This door shuts a junction box 310 mm square against dust and splashes (IP54). Positions are from the door's centre, depths from its outer face.

- Case: front rim at depth 20. A collar stands on it, its outer face 137 mm from the centre on all sides, its edge at depth 6.
- A foam ring 6 mm thick on the door's inside is squeezed 2 mm by the collar.
- Hinge axis: upright, 148 mm to the left, depth 7. The door opens 130°, where it stops against the fixed knuckles.
- Fixed hinge knuckles: 30 mm long, centred 97.5 mm above and below the middle. The 5 mm pins are driven in from above and below, into blocks in the door's left corners.
- Latch: quarter-turn, 22 mm neck with 20 mm flats, 103 mm to the right at mid-height.
- Opened for service only.
- 200 a year.

A flat sheet would flex under the foam's push and leave the seal open to splashes. So the door is a pan: 2 mm DC01, laser cut, with four flanges folded back.

The flanges are 17 mm deep. They lap the collar by 11 mm, which shields the foam, and stop 3 mm short of the case's rim.

The left flange is only 14.5 mm deep because it swings in toward the collar, which is 11 mm from the hinge axis. At 17 mm its corner would turn on a radius of √(7² + 10²) = 12.2 mm and strike. At 14.5 mm the radius is 10.3 mm.

Two notches, 32 mm long, clear the 30 mm knuckles. They cut through the bend, since the knuckles reach into the door's edge as it opens. At 130° the notches' inner edges, 4 mm in from the door's side, land on the knuckles and stop the door. Holes of 5.5 mm in the upper and lower flanges let the pins in. They start 0.25 mm from the bend and would be drawn oval if cut in the flat, so they are drilled after folding. The latch hole has flats, so the latch cannot turn in it.

Powder coat follows all welding: the corner seams, the hinge blocks, the bars that stiffen the upper and lower flanges beside them, and the earth stud on the door's inside. The stud is masked, so that its lug seats on bare metal.

The model, in build123d:

```python
"""Box door."""

from build123d import *

SHEET = 2
DOOR_DEEP = 17
DOOR_HEEL = 14.5
HINGE_IN = 7
SOCKET_L = 40
KNUCKLE = 30
HINGE_PIN_HOLE = 5.5
HINGE_PLAY = 0.5
KNUCKLE_AT = SHEET + SOCKET_L + HINGE_PLAY + KNUCKLE / 2
LATCH_HOLE = 22.4
LATCH_FLATS = 20.2
BOX = 310
BOX_LATCH = 52
UP = (Align.CENTER, Align.CENTER, Align.MIN)
Y = Vector(0, 1, 0)
Z = Vector(0, 0, 1)
CUT = Mode.SUBTRACT


def block(x, y, z, mode=Mode.ADD):
    """A box between two values on each axis."""
    with Locations((sum(x) / 2, sum(y) / 2, sum(z) / 2)):
        Box(abs(x[1] - x[0]), abs(y[1] - y[0]), abs(z[1] - z[0]), mode=mode)


def boss(d, length, points=((0, 0, 0),), way=Z, mode=Mode.ADD):
    with Locations(*[Plane(p, z_dir=way).location for p in points]):
        Cylinder(d / 2, length, align=UP, mode=mode)


def drill(d, depth, points=((0, 0, 0),), way=Z):
    boss(d, depth, points, way, CUT)


def folded(points, t, plane, radius=None):
    """The section of a folded sheet: points run along one face, the metal lies to their left, inside radii are t unless given."""
    radius = radius or t
    face = [Vector(*p) for p in points]
    ways = [(b - a).normalized() for a, b in zip(face, face[1:])]
    lefts = [Vector(-w.Y, w.X) for w in ways]
    back = [p + (a + b) * (t / (1 + a.dot(b))) for p, a, b in zip(face, [lefts[0], *lefts], [*lefts, lefts[-1]])]
    with BuildSketch(plane) as section:
        Polygon(*face, *back[::-1], align=None)
        for k in range(1, len(face) - 1):
            outer, inner = (face[k], back[k]) if ways[k - 1].cross(ways[k]).Z > 0 else (back[k], face[k])
            fillet(section.vertices().sort_by_distance(inner)[0], radius)
            fillet(section.vertices().sort_by_distance(outer)[0], radius + t)
    return section.sketch


def door(size, latch):
    """A pan with its outer face on z = 0, hinged at the left."""
    h = size / 2
    for plane in (Plane.XZ, Plane.YZ):
        extrude(folded([(h, -DOOR_DEEP), (h, 0), (-h, 0), (-h, -DOOR_DEEP)], SHEET, plane), h - 2 * SHEET, both=True)
    for s in (-1, 1):  # the flanges close the corners
        block((-h, h), (s * h, s * (h - SHEET)), (-DOOR_DEEP, -2 * SHEET))
        block((s * h, s * (h - SHEET)), (SHEET + 0.3 - h, h - SHEET - 0.3), (-DOOR_DEEP, -2 * SHEET))
    block((-h, SHEET - h), (SHEET - h, h - SHEET), (-DOOR_DEEP, -DOOR_HEEL), CUT)  # this flange swings past the collar
    for s in (-1, 1):
        y = s * (h - KNUCKLE_AT)
        block((-h, 2 * SHEET - h), (y - KNUCKLE / 2 - 1, y + KNUCKLE / 2 + 1), (-DOOR_DEEP, 0), CUT)  # clears the fixed hinge knuckle until the door is open 130°, where the notch's inner edge stops on it; runs right through the bend
        drill(HINGE_PIN_HOLE, SHEET, [(HINGE_IN - h, s * h, -HINGE_IN)], Y * -s)  # lets the hinge pin in
    with BuildSketch() as hole:
        with Locations((h - latch, 0)):
            Circle(LATCH_HOLE / 2)
            Rectangle(LATCH_FLATS, LATCH_FLATS, mode=Mode.INTERSECT)
    extrude(hole.sketch, -SHEET, mode=CUT)


with BuildPart() as pan:
    door(BOX, BOX_LATCH)

result = pan.part
```
